Four posts hold a tool plate above its carrier plate, at the corners of a 132 mm square. The gap between the plates is 94 mm and is full of air tubes, so slim posts are welcome. We need 80 a year.

An M5 screw comes up through the carrier and engages by 11.5 mm. Another comes down through the tool plate and engages by 9 mm. The tool plate has slots 5.5 mm wide there, so that it can be shifted, and the post's end must bear on both sides of the slot.

Tool plate and workpiece weigh about 5 kg together. The hardest stop is 2.5 g sideways, or roughly 31 N a post. The four lengths must match, or the plate will rock.

Round bright bar needs the least work here: cut it, face it to 94 mm, chamfer it and tap both ends. I use 6061-T6, 12 mm in diameter.

The plates hold both ends square, so 31 N bends each post with 31 x 94 / 2 = 1,460 N mm. At the tapped end, taking off the 5 mm thread, that gives about 9 MPa. Strength would allow a thinner bar. The slot sets the diameter: after the 0.5 mm chamfer an 11 mm face remains, which leaves 2.7 mm of bearing on each side of a 5.5 mm slot.

Both threads are M5 and 13 mm deep, enough for the longer screw, so the post has no right or wrong end. The length is the one dimension to hold closely, and facing all four to one stop does that.

CAD program (build123d, mm):

```python
"""Standoff."""

from build123d import *

UP = (0, 0, 1)
DOWN = (0, 0, -1)
HANGING = (Align.CENTER, Align.CENTER, Align.MAX)
CUT = Mode.SUBTRACT
PITCH = {3: 0.5, 4: 0.7, 5: 0.8, 6: 1, 8: 1.25}
TAP_DRILL = {3: 2.5, 4: 3.3, 5: 4.2, 6: 5, 8: 6.8}
LEAD_IN = 0.5  # chamfer of the post's ends
STANDOFF_D = 12
STANDOFF_L = 94


def facing(points, way):
    return [Plane(origin=p, z_dir=way).location for p in points]


def drill(points, way, d, depth):
    """Holes into the face that looks toward way."""
    with Locations(*facing(points, way)):
        Cylinder(d / 2, depth, align=HANGING, mode=CUT)


def tap(points, way, m, depth, blind=True):
    drill(points, way, m, depth)
    if blind:
        drill(points, way, TAP_DRILL[m], depth + 2 * PITCH[m])


def turned(profile):
    """A solid of revolution about z, from (diameter, z) along its outline."""
    with BuildPart() as part:
        with BuildSketch(Plane.XZ):
            Polygon(*[(d / 2, z) for d, z in profile], align=None)
        revolve(axis=Axis.Z)
    return part.part


def rod_profile(d, length):
    return [(d - 2 * LEAD_IN, 0), (d, LEAD_IN), (d, length - LEAD_IN), (d - 2 * LEAD_IN, length)]


STANDOFF_TAP = 13

with BuildPart() as part:
    add(turned([(0, 0), *rod_profile(STANDOFF_D, STANDOFF_L), (0, STANDOFF_L)]))
    tap([(0, 0, 0)], DOWN, 5, STANDOFF_TAP)
    tap([(0, 0, STANDOFF_L)], UP, 5, STANDOFF_TAP)

result = part.part
```
